Customers bolt their grippers to this part, the turning end of a robot wrist. All depths count back from its tool face.

The tool side is fixed: 62 mm pilot, 50 mm bore, eight M4 threads on a 56 mm circle, one 4 mm dowel hole. A 70 × 86 × 8 mm bearing has its inner ring from 17 to 25 mm. A shaft seal for a 75 mm track runs at 11.5 to 15.5 mm. From behind, a gear with a 0.5 mm shim under it is drawn against the bearing. Its collar reaches forward to 23 mm, and it has eight 3.4 mm holes on a 62 mm circle. A tube, 53.06 mm outside where it is held, is pressed into a 53 mm seat from the rear and turns with the part.

Loads peak at 58 Nm tilting and 30 Nm turning. Coolant reaches the front. 3,000 a year, with tools changed often.

Tools changed often wear out threads, and a lip seal wears a groove in soft metal. Both point to steel, so I turn it from C45 and induction-harden only the 75 mm seal track. Track, bearing seat and tool pilot are then ground together, so the tool runs true to the bearing.

Tilting adds at most 4 × 58 / (8 × 0.056) = 520 N to one M4 screw, so 8 mm of thread is ample. Only 1 mm of metal remains between those threads and the 50 mm bore, another reason against aluminium.

The tail ends at 22.8 mm, 0.2 mm short of the gear's collar. Eight M3 threads in it therefore squeeze the bearing ring between gear and shoulder. Behind the 50 mm bore a 53 mm seat, with its step at 12 mm, takes the tube. A drilled mark on the rim shows the zero position.

CAD program (CadQuery, mm):

```python
"""Tool flange."""

import cadquery as cq

FLANGE_REACH = 75
M3_PITCH, M3_DRILL = 0.5, 2.5
M4_PITCH, M4_DRILL = 0.7, 3.3
LEAD_IN = 0.5
NIP = 0.2  # a clamp stands this far off its housing or shaft, so that it bears on the bearing's ring alone
SHIM = 0.5  # under each ring gear; chosen from 0.4 to 0.6 in steps of 0.02, until its mesh has under 0.02 of play
MARK_D, MARK_DEPTH = 3, 2.5  # witness marks, in line across each joint at its zero
HEAD_FRONT = 57
PROUD = 1
SEAL_LAND = 75
LINER_D = 53
TOOL_BORE, TOOL_PILOT, TOOL_CIRCLE = 50, 62, 56  # hollow tool flange: 62 h7 pilot, 8 x M4, dowel 4 H7
WRIST_BEARING = (70, 86, 8)
PINION_MODULE, PINION_TEETH = 1.5, 22

TIP_RADIUS = PINION_MODULE * (PINION_TEETH / 2 + 1)
PINION_HEIGHT = TIP_RADIUS + 0.25 * PINION_MODULE  # From a face gear's root plane to its pinion's axis.

FLANGE_RING_BACK = PINION_HEIGHT - HEAD_FRONT - PROUD + WRIST_BEARING[2] + SHIM
FLANGE_TAIL = PINION_HEIGHT - FLANGE_RING_BACK + 2.5 + NIP - FLANGE_REACH
FLANGE_RING_CIRCLE = 62
FLANGE_SHOULDER = HEAD_FRONT + PROUD - FLANGE_REACH
LINER_ROOM = -12

# half section (radius, z)
section = [
    (LINER_D / 2, FLANGE_TAIL),
    (WRIST_BEARING[0] / 2, FLANGE_TAIL),
    (WRIST_BEARING[0] / 2, FLANGE_SHOULDER),
    (SEAL_LAND / 2, FLANGE_SHOULDER),
    (SEAL_LAND / 2, -5),
    (TOOL_PILOT / 2, -5),
    (TOOL_PILOT / 2, 0),
    (TOOL_BORE / 2, 0),
    (TOOL_BORE / 2, LINER_ROOM),
    (LINER_D / 2, LINER_ROOM),
]

part = (
    cq.Workplane("XZ")
    .polyline(section)
    .close()
    .revolve(360, (0, 0, 0), (0, 1, 0))
    .faces("<Z").edges().chamfer(LEAD_IN)
    .faces(">Z").edges().chamfer(0.3)
    .edges("%CIRCLE").edges(cq.selectors.RadiusNthSelector(-1)).chamfer(LEAD_IN)
)

# ring gear screws, 8 x M3
part = (
    part.faces("<Z")
    .workplane(origin=(0, 0, 0))
    .polarArray(FLANGE_RING_CIRCLE / 2, 0, 360, 8)
    .cboreHole(M3_DRILL, 3, 7, 7 + 2 * M3_PITCH)
)

# tool screws, 8 x M4
part = (
    part.faces(">Z")
    .workplane(origin=(0, 0, 0))
    .polarArray(TOOL_CIRCLE / 2, 22.5, 360, 8)
    .cboreHole(M4_DRILL, 4, 8, 8 + 2 * M4_PITCH)
)

# tool dowel, reamed
part = (
    part.faces(">Z")
    .workplane(origin=(0, 0, 0))
    .pushPoints([(0, TOOL_CIRCLE / 2)])
    .cboreHole(4 - 0.2, 4, 6, 6 + 0.7)
)

# witness mark
mark = cq.Workplane("XZ", origin=(0, SEAL_LAND / 2, -8)).circle(MARK_D / 2).extrude(MARK_DEPTH)

result = part.cut(mark)
```
